A small quadcopter is switched on by a finger on its roof. The switch sits on a circuit board inside, and this part carries the press down to it. Heights are from the board's top, distances from the switch's axis.

- Switch: top at 5.0 mm, travel 0.25 mm, force 1.6 N.
- Roof: outer face at about 11.9 mm over the switch. Its opening is 11.2 mm round, with a 6.2 mm slot running back to 8.9 mm behind the axis.
- Support: a boss under the roof, 11.7 mm behind the axis, its flat end facing down at 6.9 mm, with a 1.1 mm hole for a thread-forming screw. In front of it a rib, 4 mm wide, ends at the same height, from 9.0 to 10.3 mm behind the axis.
- The part must lie flush with the roof, return by itself and not touch the switch at rest.
- A press should take about 3 N.
- Dry indoor and outdoor use; 100,000 a year.

The press is short, so the part can be its own spring: one ABS moulding with a 9 mm cap, a 4 mm wide neck and a cranked tail. A separate cap and spring would add a piece to every craft.

- The cap and neck follow the roof's surface. They leave 1.1 mm round the cap and along the neck's sides, so the cap can tip as it goes down.
- A stem, 1.8 mm at its tip, ends 0.4 mm above the switch. With the switch's 0.25 mm, the cap moves 0.65 mm.
- The crank drops from the roof to the boss and adds bending length. I estimate 2 N for bending at full travel, and the switch adds 1.6 N. That is a little over the 3 N asked, and is to be tested. At the crank's foot, 1.2 mm thick, the stress is 2 N x 9 mm / (4 x 1.2² / 6) = 19 MPa, about half of ABS's 40. But each press pulls open the inside corner between crank and tail. In a sharp corner the stress is two to three times as high, 38 to 57 MPa, and the corner may crack. So it has a radius of 0.5 mm, which brings the stress to about 1.6 x 19 = 30 MPa. The crank stands 0.55 mm in front of the rib, so that the radius ends before it.
- The tail is 1.2 mm thick, with a 1.6 mm hole for one 1.4 mm screw from below.
- A shallow dimple marks the cap's middle.

The part in CadQuery (millimetres):

```python
"""Power button. A cap on a springy neck, flush with the roof.

The board's top is at z = 43.3 and the switch's axis at x = 0, y = -22.5; +y runs back.
"""

import math
import cadquery as cq

WALL = 1.2
SEAM = 40.2  # between top shell and lower hull
SMALL_CLEAR = 1.6
ROOF = [  # y, half width at the seam; x and z of the side's top, the flank's foot, the ridge and the channel's edge; z in the middle
    (-82, 30.6, 30.2, 42.5, 27.0, 44.6, 13.3, 47.6, 9.7, 46.3, 46.4),
    (-66, 30.6, 30.0, 45.3, 27.0, 47.8, 14.0, 50.3, 10.2, 49.0, 49.2),
    (-54, 30.6, 29.9, 47.2, 27.0, 49.5, 14.5, 51.9, 10.5, 50.9, 51.1),
    (-40, 30.6, 29.8, 48.4, 27.0, 50.8, 15.0, 53.5, 10.8, 53.0, 53.3),
    (-31, 30.5, 29.8, 47.4, 26.6, 50.8, 15.2, 54.2, 11.0, 54.2, 54.5),
    (-24, 30.0, 29.4, 45.6, 24.8, 50.6, 15.3, 54.5, 11.0, 54.8, 55.1),
    (-18, 27.2, 26.7, 45.8, 22.9, 50.3, 15.4, 54.8, 11.0, 55.2, 55.5),
    (-8, 24.2, 23.9, 47.0, 22.5, 50.3, 15.5, 55.0, 11.0, 55.4, 55.7),
    (10, 24.2, 23.9, 47.0, 22.5, 50.3, 15.5, 55.1, 11.0, 55.5, 55.8),
    (28, 24.2, 23.8, 46.0, 22.0, 49.2, 15.5, 54.4, 11.0, 54.8, 55.1),
    (42, 24.2, 23.6, 44.4, 21.0, 47.4, 15.4, 52.2, 11.0, 52.6, 52.9),
    (55, 24.2, 23.3, 42.8, 19.8, 45.4, 15.0, 48.7, 11.0, 49.2, 49.5),
]
STATIONS = 34
BUTTON_Y = -22.5
BUTTON_D = 9
BUTTON_NECK = 4
BUTTON_ROOT = -15.3  # leaves room for the radius in front of the roof's rib
BUTTON_ROUND = 0.5
BUTTON_UNDER, BUTTON_SEAT, BUTTON_SCREW, BUTTON_GAP, SWITCH_H = 54.2, 50.2, -10.8, 0.4, 5
BOARD_T = 1.0
BOARD_Z = 42.3
BOARD_TOP = BOARD_Z + BOARD_T


def lean(height, degrees):
    return abs(height) * math.tan(math.radians(degrees))


def evenly(rows, count):
    """Rows at even steps of their first column, on curves that never overshoot the given ones."""
    steps = [b[0] - a[0] for a, b in zip(rows, rows[1:])]
    rates = [[(v - u) / h for u, v in zip(a, b)] for a, b, h in zip(rows, rows[1:], steps)]
    slopes = [rates[0], *([2 * p * q / (p + q) if p * q > 0 else 0 for p, q in zip(a, b)] for a, b in zip(rates, rates[1:])), rates[-1]]
    out = []
    for i in range(count):
        s, k = i * sum(steps) / (count - 1), 0
        while k < len(steps) - 1 and s > steps[k]:
            s, k = s - steps[k], k + 1
        t, h = s / steps[k], steps[k]
        out.append([(1 + 2 * t) * (1 - t) ** 2 * a + t * (1 - t) ** 2 * h * p + t * t * (3 - 2 * t) * b + t * t * (t - 1) * h * q for a, b, p, q in zip(rows[k], rows[k + 1], slopes[k], slopes[k + 1])])
    return out


def hull_section(y, corners, blend):
    """A section across the hull; its creases are rounded."""
    points = [cq.Vector(x, y, z) for x, z in corners]
    bends = [(p + (a - p).normalized() * blend, p, p + (b - p).normalized() * blend) for a, p, b in zip(points, points[1:], points[2:])]
    middle, edges, last = len(bends) // 2, [], points[0]
    for k, bend in enumerate(bends):
        if k == middle:
            bend = (last, bend[1], bends[k + 1][0])
        elif k != middle + 1:
            edges.append(cq.Edge.makeLine(last, bend[0]))
        edges.append(cq.Edge.makeBezier(list(bend)))
        last = bend[2]
    edges += [cq.Edge.makeLine(last, points[-1]), cq.Edge.makeLine(points[-1], points[0])]
    return cq.Wire.assembleEdges(edges)


def roof():
    """The top shell's skin; it runs on below the seam."""
    sections = []
    for y, half, x1, z1, x2, z2, x3, z3, x4, z4, z5 in evenly(ROOF, STATIONS):
        low = SEAM - 3
        side = [(half + (half - x1) * (SEAM - low) / (z1 - SEAM), low), (x1, z1), (x2, z2), (x3, z3), (x4, z4)]
        corners = [*side, (0, 2 * z5 - z4), *[(-x, z) for x, z in reversed(side)]]
        sections.append(hull_section(y, corners, 0.8))
    return cq.Workplane(obj=cq.Solid.makeLoft(sections))


def roof_height(y):
    return min(evenly(ROOF, 138), key=lambda row: abs(row[0] - y))[-1]


half, foot = BUTTON_NECK / 2, BUTTON_SEAT - WALL

# The cap and its neck, cut off by the roof
neck = cq.Workplane(origin=(0, BUTTON_Y, BUTTON_UNDER)).box(
    BUTTON_NECK, BUTTON_ROOT + WALL - BUTTON_Y, 58 - BUTTON_UNDER, centered=(True, False, False)
)
button = (
    cq.Workplane(origin=(0, BUTTON_Y, BUTTON_UNDER))
    .circle(BUTTON_D / 2)
    .extrude(58 - BUTTON_UNDER)
    .union(neck)
    .intersect(roof())
)
button = button.union(cq.Workplane(origin=(0, BUTTON_Y, BUTTON_UNDER - 0.5)).circle(BUTTON_D / 2).extrude(0.5))
dimple = cq.Solid.makeCone(0.5, 1.1, 0.6, pnt=cq.Vector(0, BUTTON_Y, roof_height(BUTTON_Y) - 0.3))
button = button.cut(cq.Workplane(obj=dimple))

# The stem that presses the switch, and the cranked tail for the screw
tip = BOARD_TOP + SWITCH_H + BUTTON_GAP
stem = cq.Solid.makeCone(0.9, 0.9 + lean(BUTTON_UNDER - tip, 0.6), BUTTON_UNDER - tip, pnt=cq.Vector(0, BUTTON_Y, tip))
more = lean(BUTTON_UNDER - foot, 0.6)
crank = (
    cq.Workplane(origin=(0, BUTTON_ROOT + WALL / 2 + more, foot))
    .rect(BUTTON_NECK + 2 * more, WALL)
    .workplane(offset=BUTTON_UNDER - foot)
    .center(0, -more)
    .rect(BUTTON_NECK, WALL)
    .loft(ruled=True)
)
tail = (
    cq.Workplane(origin=(0, BUTTON_ROOT + WALL, foot))
    .box(BUTTON_NECK, BUTTON_SCREW + half - BUTTON_ROOT - WALL, WALL, centered=(True, False, False))
    .edges("|Z and >Y")
    .fillet(1.5)
    .faces(">Z")
    .workplane(origin=(0, BUTTON_SCREW, BUTTON_SEAT))
    .hole(SMALL_CLEAR)
)

# The radius in the corner that each press pulls open; its legs lie within the crank and the tail
back, reach = BUTTON_ROOT + WALL + more / 2, BUTTON_ROUND + 0.4
web = (
    cq.Workplane("YZ")
    .moveTo(back - 0.5, foot + 0.5)
    .lineTo(back + reach, foot + 0.5)
    .lineTo(back + reach, BUTTON_SEAT)
    .lineTo(back + BUTTON_ROUND, BUTTON_SEAT)
    .tangentArcPoint((-BUTTON_ROUND, BUTTON_ROUND))
    .lineTo(back, BUTTON_SEAT + reach)
    .lineTo(back - 0.5, BUTTON_SEAT + reach)
    .close()
    .extrude(half, both=True)
)

result = button.union(cq.Workplane(obj=stem)).union(crank).union(tail).union(web)
```
